Please draw the cover over the power connections on top of a servo motor. It holds the socket and keeps dust and splashes off the joints. It sits on a flat silicone gasket.

Datum: the middle of the socket's mouth, on the gasket, measuring toward the rear.

- Socket: 21.7 wide, 8 long and 8.85 mm high, with a half-round rib 3.7 mm across and 5.85 mm tall on each side, 4 mm in. A plug pushes and pulls on it.
- Wires: three, 2.4 mm thick, rise through a 14 mm grommet centred at 15.5 mm.
- Earth screw: at 22 mm, 8.3 mm off centre, head 4.5 mm across.
- Motor: two M2.5 threads at 12 mm, 14 mm either side; the flat top is 46 mm wide between its rounded edges, and another cover begins at 33 mm. The housing ends at 27 mm, where the rear shield carries the flat on.

One per motor, 500 a year.

The socket and the wires set the inside: a room 22 mm wide, 9 mm high and 25.5 mm long, open at the front. Its 3.5 mm corners suit the cutter and still clear the earth screw's head. Two 4 mm holes, half in the side walls, take the socket's ribs, so pulling a plug loads the metal and not only the sealant.

At 500 a year I saw 31 mm lengths of bevelled aluminium strip, 34 mm wide and 10.5 mm high, and mill the room from below. The outside then needs little more work. The walls are 6 mm wide at the gasket, 5.5 mm at the rear, and the roof is 1.5 mm. The joint between housing and shield runs under the rear wall, and only 1.5 mm of wall seals ahead of it, so the shield must not stand proud of the housing there.

Two 5 mm notches let the screw heads down onto ears 6 mm high. Between notch and room only 0.5 mm of wall is left, over 3 mm of height. It carries no screw load, but it is the thinnest place and must be milled gently.

The part in FreeCAD (millimetres):

```python
"""Terminal cover. z = 0 lies on the gasket, and y runs from its open end toward the rear."""

import FreeCAD as App
import Part
from FreeCAD import Vector

CLEAR = {2.5: 2.9, 3: 3.4, 4: 4.5, 5: 5.5, 6: 6.6}
TERMINAL_X, TERMINAL_L, TERMINAL_W, TERMINAL_H, TERMINAL_EAR, TERMINAL_TOP = 112.5, 31, 34, 10.5, 6, 22
TERMINAL_SCREW_X, TERMINAL_SCREW_Y, TERMINAL_NOTCH = 124.5, 14, 5
TERMINAL_SECTION = [Vector(s * w / 2, 0, h) for s in (1, -1) for w, h in ((TERMINAL_W, 0), (TERMINAL_W, TERMINAL_EAR), (TERMINAL_TOP, TERMINAL_H))[::s]]
TERMINAL_ROOM, TERMINAL_ROOM_R, POWER_SOCKET_L = (22, 25.5, 9), 3.5, 8
SOCKET_RIB = (4, 6)
SOCKET_RIBS = [(s * TERMINAL_ROOM[0] / 2, POWER_SOCKET_L / 2) for s in (-1, 1)]


def up(points, z=0):
    """Places for holes that go up from z."""
    return [Vector(x, y, z) for x, y in points]


def drill(shape, places, d, depth):
    for place in places:
        shape = shape.cut(Part.makeCylinder(d / 2, depth, place))
    return shape


def notch(s):
    """Screw notch above the ear, open to the side s."""
    x, y, r = s * TERMINAL_SCREW_Y, TERMINAL_SCREW_X - TERMINAL_X, TERMINAL_NOTCH / 2
    outer = s * (TERMINAL_W - TERMINAL_SCREW_Y)
    a, b = Vector(x, y - r, TERMINAL_EAR), Vector(x, y + r, TERMINAL_EAR)
    c, d = Vector(outer, y + r, TERMINAL_EAR), Vector(outer, y - r, TERMINAL_EAR)
    wire = Part.Wire([
        Part.Arc(a, Vector(x - s * r, y, TERMINAL_EAR), b).toShape(),
        Part.LineSegment(b, c).toShape(),
        Part.LineSegment(c, d).toShape(),
        Part.LineSegment(d, a).toShape(),
    ])
    return Part.Face(wire).extrude(Vector(0, 0, TERMINAL_H))


section = Part.makePolygon(TERMINAL_SECTION + TERMINAL_SECTION[:1])
cover = Part.Face(section).extrude(Vector(0, TERMINAL_L, 0))

room = Part.makeBox(TERMINAL_ROOM[0], 2 * TERMINAL_ROOM[1], TERMINAL_ROOM[2],
                    Vector(-TERMINAL_ROOM[0] / 2, -TERMINAL_ROOM[1], 0))
room = room.makeFillet(TERMINAL_ROOM_R, [e for e in room.Edges if abs(e.Length - TERMINAL_ROOM[2]) < 1e-6])
cover = cover.cut(room)

cover = drill(cover, up(SOCKET_RIBS), *SOCKET_RIB)
for s in (-1, 1):
    cover = cover.cut(notch(s))
cover = drill(cover, up([(s * TERMINAL_SCREW_Y, TERMINAL_SCREW_X - TERMINAL_X) for s in (-1, 1)]),
              CLEAR[2.5], TERMINAL_EAR)

result = cover.removeSplitter()
Part.show(result)
```
